Under the middle rail of a robot's roof, one carrier holds battery, pumps, charger and manifolds, in a room 440 mm across and 460 mm along; the rail is 45 mm wide and takes M8 screws at (0, ±190) mm, from the carrier's middle as seen from below. The 6.2 kg battery, 180 x 280 mm, lies central on pads at y ±70, and its straps take M5 screws at (±106, ±70). M4 screws hold the pumps at (±133, -45) and (±187, -45), the manifolds at (-171, 75), (-171, 145), (-129, 75) and (-129, 145), and the charger at (160, 65) and (160, 175). All of it is bolted on from below, shakes at up to 2 g and gets wet; 12 a year.

Everything hangs from one flat face, so a flat plate is enough, with no bends. I cut it by laser from 5 mm aluminium sheet, 400 x 420 mm, with corners of 20 mm radius.

The thickness comes from the threads. The screws go in from below, and I tap the plate itself, so that nobody has to hold nuts above it: 5 mm gives M4 and M5 at least one diameter of thread. Bending is no problem. The plate hangs from two screws 380 mm apart, and at 2 g each of the battery's two straps pulls with 61 N, 120 mm from the nearer screw. That is 7.3 Nm, or about 6.5 MPa in the 270 mm of plate beside the window. Pumps, charger, manifolds and the plate's own weight bring it to about 10 MPa, and the sheet yields at about 160.

The window, 130 x 100 mm, lies over the battery between its two pads, where nothing is fastened, and saves about 170 g. Two 9 mm holes take the rail's screws. The threads are drilled and tapped in a jig. The cut edges are brushed to a 0.3 mm break, so that the powder coat holds on them.

The part in OpenSCAD (millimetres):

```openscad
// Service plate, as seen from below: z points down, the units hang from the face at z = 0, and the other face lies against the rail.

$fn = 96;

CLEAR_8 = 9;
EDGE_BREAK = 0.3;  // brushed onto the cut edges
EAR = 10;
CHARGER = [100, 70, 40];
SERVICE = [400, 420, 5];
SERVICE_FEET = 190;
BATTERY = [180, 280, 85];
STRAP_YS = [-70, 70];
STRAP_FEET = BATTERY[0] / 2 + 16;
PUMP_X = 160;
PUMP_Y = -90;
PUMP_SCREWS = [27, 45];
CHARGER_AT = [160, 120];
MANIFOLDS_AT = [[-180, 110], [-138, 110]];
MANIFOLD_SCREWS = [9, 35];
eps = 0.01;

function corners(x, y) = [[x, y], [-x, y], [-x, -y], [x, -y]];

module bore(seats, d, depth) {
    for (p = seats)
        translate([p[0], p[1], -depth - eps])
            cylinder(d = d, h = depth + 2 * eps);
}

// A rounded plate between z = 0 and z = -t, with both faces chamfered.
module plate(width, length, radius, t, size) {
    hull()
        for (p = corners(width / 2 - radius, length / 2 - radius))
            translate([p[0], p[1], -t]) {
                cylinder(r = radius - size, h = t);
                translate([0, 0, size])
                    cylinder(r = radius, h = t - 2 * size);
            }
}

// A rounded opening through a sheet, with its edges chamfered on both faces.
module window(width, length, radius, t, size) {
    seats = corners(width / 2 - radius, length / 2 - radius);

    hull()
        for (p = seats)
            translate([p[0], p[1], -t - eps])
                cylinder(r = radius, h = t + 2 * eps);

    translate([0, 0, -t / 2])
        for (side = [0, 1])
            mirror([0, 0, side])
                hull()
                    for (p = seats)
                        translate([p[0], p[1], t / 2 - size])
                            cylinder(r1 = radius, r2 = radius + size + eps, h = size + eps);
}

function ear_holes(size) = [for (side = [-1, 1]) [side * (size[0] + EAR) / 2, 0]];

PUMP_PLACES = [for (side = [-1, 1]) [side * PUMP_X, PUMP_Y]];
PUMP_HOLES = [for (side = [-1, 1]) [side * PUMP_SCREWS[0], PUMP_SCREWS[1]]];
MANIFOLD_HOLES = [for (side = [-1, 1]) [MANIFOLD_SCREWS[0], side * MANIFOLD_SCREWS[1]]];
STRAP_HOLES = [[-STRAP_FEET, 0], [STRAP_FEET, 0]];

t = SERVICE[2];

difference() {
    plate(SERVICE[0], SERVICE[1], 20, t, EDGE_BREAK);
    window(BATTERY[0] - 50, 100, 15, t, EDGE_BREAK);

    bore([[0, -SERVICE_FEET], [0, SERVICE_FEET]], CLEAR_8, t);

    for (y = STRAP_YS)
        translate([0, y, 0])
            bore(STRAP_HOLES, 5, t);

    for (at = PUMP_PLACES)
        translate([at[0], at[1], 0])
            bore(PUMP_HOLES, 4, t);

    for (at = MANIFOLDS_AT)
        translate([at[0], at[1], 0])
            bore(MANIFOLD_HOLES, 4, t);

    translate([CHARGER_AT[0], CHARGER_AT[1], 0])
        rotate([0, 0, 90])
            bore(ear_holes(CHARGER), 4, t);
}
```
